Design the part by which a hand switches a circuit breaker, 200,000 a year, with up to 40 N at its end; it swings 15.5° each way about a pivot, from which all heights here are measured. It sits on a live steel bridge 1.5 mm thick and 15 mm wide along the swing, with its outer face at 31 mm and a 3.1 mm hole in its middle; live spring hooks rise 1.5 mm above the bridge, 7 mm to either side across the swing. It passes a case slot 10.2 mm wide and 26.6 mm long, under a vault of 36.3 mm radius that is 16.3 mm wide near the middle and 12.8 mm beyond, with a groove 9.4 mm wide and 36.8 mm in radius along its whole length, then a window 11 x 30 mm at 44 mm, and may reach 65 mm; no finger or wire may find the live metal through the slot at any position.

The hand must be insulated from live steel, so the handle is flame-retardant, glass-filled polyamide, injection moulded and parted on its middle plane.

A curved skirt of 36 mm radius, 1.8 mm thick, moves under the slot. It reaches 23.1 mm to each side, so at full swing its trailing edge still overlaps the slot by about 1.5 mm. The skirt is 11.6 mm wide; over the middle 22° a shield widens it to 15.6 mm, which covers the spring hooks.

The saddle straddles the bridge by 1 mm at both edges, so these take the push of the hand. A screw from below enters a 2.5 mm cored hole, 8.6 mm deep.

The grip ends at 56.5 mm, about 12 mm clear of the window. At 44 mm it is 8.6 x 4.4 mm: 40 N × 12.5 mm gives 500 Nmm and about 18 MPa, low for this material. Shallow grooves run in both flanks. A probe must still confirm that no wire gets past the skirt.

CAD program (CadQuery, mm):

```python
"""Handle."""

import math

import cadquery as cq

DRAFT = 0.6
PILOT = 2.5
HANDLE_W, HANDLE_R, SKIRT_W, SKIRT_R, SKIRT_HALF, SKIRT_END = 8.6, 56.5, 11.6, 36, 41, 23.1
SHIELD_W = 15.6
SHIELD_HALF = 11
YOKE_R = 31
BRIDGE_HALF = 7.5


def both_sides(*half):
    """The corners of an outline that is symmetric about its second axis."""
    return [*half, *[(-x, y) for x, y in reversed(half)]]


def sector(radius, half_angle):
    """The corners of a wedge that reaches well past the radius."""
    angle = math.radians(half_angle)
    return [(0, 0), *both_sides((2 * radius * math.sin(angle), 2 * radius * math.cos(angle)))]


def curved_plate(inner, outer, corners, depth):
    """The part of a ring about the X axis inside the corners; it narrows by the draft on the way."""
    inset = depth * math.tan(math.radians(DRAFT))
    ring = (
        cq.Workplane("XY")
        .polyline([(0, inner), (0, outer), (depth, outer - inset), (depth, inner + inset)])
        .close()
        .revolve(360, (0, 0, 0), (1, 0, 0))
    )
    wedge = cq.Workplane("YZ").polyline(corners).close().extrude(depth, taper=DRAFT)
    return ring.intersect(wedge)


skirt_corners = [
    (0, 0),
    *both_sides((SKIRT_END, SKIRT_END / math.tan(math.radians(SKIRT_HALF))), (SKIRT_END, 99 / 2)),
]
skirt = curved_plate(SKIRT_R - 1.8, SKIRT_R, skirt_corners, SKIRT_W / 2)
# between the live spring hooks and the window
shield = curved_plate(SKIRT_R - 1.8, SKIRT_R, sector(SKIRT_R + 1, SHIELD_HALF), SHIELD_W / 2)
pad = curved_plate(SKIRT_R - 1, SKIRT_R + 0.5, sector(SKIRT_R + 0.5, 15), HANDLE_W / 2)

grip_corners = both_sides((3.3, SKIRT_R - 1), (2.2, 44), (1.7, HANDLE_R))
grip_outline = (
    cq.Sketch()
    .polygon([*grip_corners, grip_corners[0]])
    .vertices(">>Y[1]")
    .fillet(20)
    .reset()
    .vertices(">Y")
    .fillet(0.7)
    .reset()
)
grip = cq.Workplane("YZ").placeSketch(grip_outline).extrude(HANDLE_W / 2, taper=DRAFT)

# sits on the steel bridge
edge = BRIDGE_HALF + 0.1
saddle = (
    cq.Workplane("YZ")
    .polyline(
        both_sides(
            (edge, YOKE_R), (edge, YOKE_R - 1), (edge + 1.4, YOKE_R - 1), (edge + 1.4, SKIRT_R - 1.5)
        )
    )
    .close()
    .extrude(3)
    .edges("|X")
    .edges("<Z")
    .edges("<Y or >Y")
    .fillet(0.4)
)

recess_corners = both_sides((1.5, SKIRT_R + 1.5), (0.8, 43))
recess_outline = (
    cq.Sketch().polygon([*recess_corners, recess_corners[0]]).vertices().fillet(0.3).reset()
)
recess = (
    cq.Workplane("YZ", origin=(HANDLE_W / 2, 0, 0))
    .placeSketch(recess_outline)
    .extrude(3.3 - HANDLE_W / 2, taper=DRAFT)
)

pilot = cq.Workplane("XY", origin=(0, 0, YOKE_R)).circle(PILOT / 2).extrude(8.6)

handle = (
    skirt.union(shield)
    .union(pad)
    .union(grip)
    .union(saddle)
    .cut(recess)
    .mirror("YZ", union=True)
    .cut(pilot)
)

result = handle
```
